A suction gripper has to come off a robot quickly, as one unit, while this part stays on the robot's flange. The flange is 125 mm across, with a 63 mm centring bore 6 mm deep, six M8 threads on a 100 mm circle and, midway between two of them, an 8 mm pin at (50, 0) mm from the centre, standing 11.5 mm proud. On the other side, the gripper's flat top plate has four M8 threads at (±66, ±24) mm from the same centre and two 8 mm pins at (±50, 0), up to 11.5 mm high; its screws must be reached from the robot's side, the load peaks at 300 N m of bending, mass counts against the payload, and 300 are made a year.

Nearly all of it is round, so it is turned from 6061, which spares payload. A 62.97 mm spigot centres it on the flange, and a 50 mm bore takes out weight.

The body keeps the flange's 125 mm and widens to 156 mm only in the last 8 mm. The gripper's screws pass through this rim from the robot's side. Their 13 mm heads, 70 mm out, clear the body by 1.2 mm, so a key reaches them. In the weaker direction each carries 300/(2 × 0.048) = 3.1 kN at 7.7 mm from the body. On a strip 25 mm wide and 8 mm thick that bends with 90 MPa, and the alloy yields at about 240.

The flange screws are sunk from the gripper's side, so its plate lies flat. At 30 mm high, one reamed through-hole takes the robot's pin from above and a gripper pin from below, with 7 mm between them.

The part in CadQuery (millimetres):

```python
"""Gripper adapter, drawn upside down: z = 0 is the face on the robot's flange, and z runs toward the gripper."""

import cadquery as cq

EDGE = 0.5
SLIDE = 0.03
CLEAR = {3: 3.4, 4: 4.5, 5: 5.5, 6: 6.6, 8: 9, 10: 11, 12: 13.5, 16: 18}

FLANGE_D = 125
FLANGE_BORE = 63
ADAPTER_Z = 30
ADAPTER_HEADS = 14
MOUNT_HEADS = 22
MOUNT_SCREWS = [(-66, -24), (66, -24), (66, 24), (-66, 24)]
MOUNT_PINS = [(50, 0), (-50, 0)]

spigot_r = (FLANGE_BORE - SLIDE) / 2
flange_r = FLANGE_D / 2
rim_r = 156 / 2
bore_r = 50 / 2
start = -5

# The section of the turned piece: (radius, z)
profile = [
    (bore_r + EDGE, start),
    (spigot_r - EDGE, start),
    (spigot_r, start + EDGE),
    (spigot_r, 0),
    (flange_r - EDGE, 0),
    (flange_r, EDGE),
    (flange_r, MOUNT_HEADS),
    (rim_r - EDGE, MOUNT_HEADS),
    (rim_r, MOUNT_HEADS + EDGE),
    (rim_r, ADAPTER_Z - EDGE),
    (rim_r - EDGE, ADAPTER_Z),
    (bore_r + EDGE, ADAPTER_Z),
    (bore_r, ADAPTER_Z - EDGE),
    (bore_r, start + EDGE),
]

result = (
    cq.Workplane("XZ")
    .polyline(profile)
    .close()
    .revolve(360, (0, 0), (0, 1))
    # flange screws and their heads
    .copyWorkplane(cq.Workplane("XY", origin=(0, 0, ADAPTER_Z)))
    .polarArray(50, 30, 360, 6)
    .cboreHole(CLEAR[8], 14, ADAPTER_Z - ADAPTER_HEADS)
    # gripper screws
    .copyWorkplane(cq.Workplane("XY", origin=(0, 0, ADAPTER_Z)))
    .pushPoints(MOUNT_SCREWS)
    .hole(CLEAR[8])
    # pins
    .copyWorkplane(cq.Workplane("XY", origin=(0, 0, ADAPTER_Z)))
    .pushPoints(MOUNT_PINS)
    .hole(8)
)
```
